The electronics in a drone's nose need a floor, 150 a year, whose top lies on the pod's split plane and which is glued into a shell about 67 mm in half width at the back and closing to the nose. Measured from the nose tip, a 58 × 44 mm camera hangs through it at 121 mm from four M3 dampers on a 76 × 44 mm pattern, with about 9 N on them at 3 g; a rangefinder with threads at ±14 mm sits below it at 72 mm; 8 mm hatch magnets belong at ±56 mm, 143 mm back. A cross frame at 155.5 mm has slots 12.8 mm wide at ±50 mm, a 3 mm former stands through the deck at 42 mm with a tongue 24 mm wide, small radios are taped on top between 47 and 88 mm, and the leads of the rangefinder and camera must come up through the floor.

This is a flat part with many positions to hold and little load, so I laser-cut it from 3 mm plywood and varnish it. All holes come from one cut, which keeps camera, magnets and frame slots true to each other.

The camera's window is 64 × 50 mm. That leaves 3 mm all round, so the camera can move on its dampers without touching. Two 12 mm tabs enter the cross frame, and a 24.2 × 3.2 mm slot takes the former.

Two 16 × 7 mm slots at 89 mm let the leads of the rangefinder and camera through. The magnets' holes are 8.2 mm, with about 6 mm of wood left outside them. There are three more windows, one near the tip and one on each side of the camera.

Along its sides the outline leaves up to 0.44 mm at the underside for a bead of glue, 0.14 mm of bond line and 0.3 mm more, and it bears on the shell near the tip.

The part in CadQuery (millimetres):

```python
"""Nose deck.

x points right and y forward from the nose tip; a station is a distance behind the tip, so it lies at -y.
The deck's underside is z = 0 and the pod's split plane z = 3; only the functions for the pod's shape count z from the split plane.
"""

import math
import cadquery as cq

GLUE = 0.14
BEAD = 0.3  # further room for thickened glue
POD = [(0, 68, 46, 72), (150, 68, 46, 72), (230, 65, 45, 72), (300, 56, 42, 71), (360, 45, 38, 69), (425, 36, 33, 66), (480, 31, 28, 61), (550, 27, 23, 40), (650, 23, 19, 23), (710, 22, 18, 18), (760, 22, 18, 18)]
NOSE, TAIL = 150, 22  # lengths over which the ends close
NOSE_FULL = (2.3, 2, 2.2)
FULL = {1: 2.3, -1: 2.8}  # 2 is an ellipse
SHELL, DRAFT = 1.2, 2
SEAM = 157
PLY, PLAY = 3, 0.2
NOSE_FORMER = 42
SEAM_FRAME = SEAM - PLY / 2
TAB = 12
DECK_FRONT = 6
DECK_TAB_X = 50
MAGNETS = 56
MAGNET_AT = 143
MAGNET_HOLE = 8.2
DECK_WINDOWS = [(0, 25, 52, 22), *((x, 115, 14, 36) for x in (-51, 51))]  # x, station, width, length
CAMERA_AT = 121
CAMERA = (58, 44, 42)
DAMPERS = (76, 44)
RANGER_AT = 72
RANGER_SCREWS = 14
DECK_SLOT = (14, 89)
M3_CLEAR = 3.4


def tan(angle):
    return math.tan(math.radians(angle))


def last_at(values, at):
    """The index of the last of these rising values that is not above at."""
    return sum(v <= at for v in values) - 1


def between(rows, at):
    """The row at that place, on curves that pass through the given rows and never overshoot them."""
    steps = [b[0] - a[0] for a, b in zip(rows, rows[1:])]
    rates = [[(v - u) / h for u, v in zip(a, b)] for a, b, h in zip(rows, rows[1:], steps)]
    slopes = [rates[0], *([2 * p * q / (p + q) if p * q > 0 else 0 for p, q in zip(a, b)] for a, b in zip(rates, rates[1:])), rates[-1]]
    k = min(max(last_at([r[0] for r in rows], at), 0), len(steps) - 1)
    t, h = (at - rows[k][0]) / steps[k], steps[k]
    return [(1 + 2 * t) * (1 - t) ** 2 * a + t * (1 - t) ** 2 * h * p + t * t * (3 - 2 * t) * b + t * t * (t - 1) * h * q for a, b, p, q in zip(rows[k], rows[k + 1], slopes[k], slopes[k + 1])][1:]


def evenly(points, count):
    """So many points at even steps along a fine polyline."""
    run = [0]
    for a, b in zip(points, points[1:]):
        run.append(run[-1] + (b - a).Length)
    spots = [(last_at(run, s), s) for s in (run[-1] * k / (count - 1) for k in range(1, count - 1))]
    return [points[0], *(points[i] + (points[i + 1] - points[i]) * ((s - run[i]) / (run[i + 1] - run[i])) for i, s in spots), points[-1]]


def pod_size(station, side, wall=0.0):
    """Half width and height of the pod's upper (1) or lower (-1) half at that station, by wall inside its skin."""
    row, ahead = between(POD, station), between(POD, station + 1)
    sizes = []
    for k in (0, 1 if side > 0 else 2):
        front = max(1 - (max(NOSE - station, 0) / (NOSE - wall)) ** NOSE_FULL[k], 0) ** (1 / NOSE_FULL[k])
        rear = math.sqrt(max(1 - (max(station - POD[-1][0] + TAIL, 0) / (TAIL - wall)) ** 2, 0))
        sizes.append((row[k] - wall * math.hypot(1, ahead[k] - row[k])) * front * rear)
    return sizes


def pod_flank(station, z, wall=0.0):
    """How far out the pod's side lies at that station and height."""
    side = 1 if z >= 0 else -1
    half, high = pod_size(station, side, wall)
    return (half - tan(DRAFT) * abs(z)) * max(1 - (abs(z) / high) ** FULL[side], 0) ** (1 / FULL[side])


SIDES = (-1, 1)


def nose_outline(z):
    """Points around what fits inside the nose at that height, back to the seam frame. It bears at its tip; along its sides a bead of glue fills the gap."""
    wall, last = SHELL + GLUE, SEAM_FRAME
    stations = [wall + (last - wall) * (k / 200) ** 2 for k in range(1, 201)]
    flank = [cq.Vector(pod_flank(s, z, wall) - between([(0, 0), (30, 0), (90, BEAD), (SEAM, BEAD)], s)[0], -s, 0) for s in stations if pod_size(s, 1 if z > 0 else -1, wall)[1] > 1.5 * abs(z)]
    return evenly([*(cq.Vector(-p.x, p.y, 0) for p in flank[::-1]), *flank], 41)


def window(x, station, wide, long, radius):
    """A cutter for an opening with rounded corners."""
    return cq.Workplane("XY").center(x, -station).rect(wide, long).extrude(PLY).edges("|Z").fillet(radius)


outline = nose_outline(-PLY)
screws = [(x * DAMPERS[0] / 2, y * DAMPERS[1] / 2 - CAMERA_AT) for x in SIDES for y in SIDES]
screws += [(side * RANGER_SCREWS, -RANGER_AT) for side in SIDES]

deck = (
    cq.Workplane("XY")
    .spline(outline, parameters=list(range(len(outline))))
    .close()
    .extrude(PLY)
    .cut(cq.Workplane("XY").rect(4 * DECK_TAB_X, 2 * DECK_FRONT).extrude(PLY))
    .union(cq.Workplane("XY").pushPoints([(side * DECK_TAB_X, -SEAM) for side in SIDES]).rect(TAB, PLY).extrude(PLY))
    .cut(window(0, CAMERA_AT, CAMERA[0] + 6, CAMERA[1] + 6, 4))
    .cut(cq.Workplane("XY").pushPoints(screws).circle(M3_CLEAR / 2).extrude(PLY))
    .cut(cq.Workplane("XY").pushPoints([(side * MAGNETS, -MAGNET_AT) for side in SIDES]).circle(MAGNET_HOLE / 2).extrude(PLY))
    .cut(cq.Workplane("XY").center(0, -NOSE_FORMER - PLY / 2).rect(2 * TAB + PLAY, PLY + PLAY).extrude(PLY))
    .cut(cq.Workplane("XY").pushPoints([(side * DECK_SLOT[0], -DECK_SLOT[1]) for side in SIDES]).slot2D(16, 7).extrude(PLY))
)
for x, station, wide, long in DECK_WINDOWS:
    deck = deck.cut(window(x, station, wide, long, 6))

result = deck
```
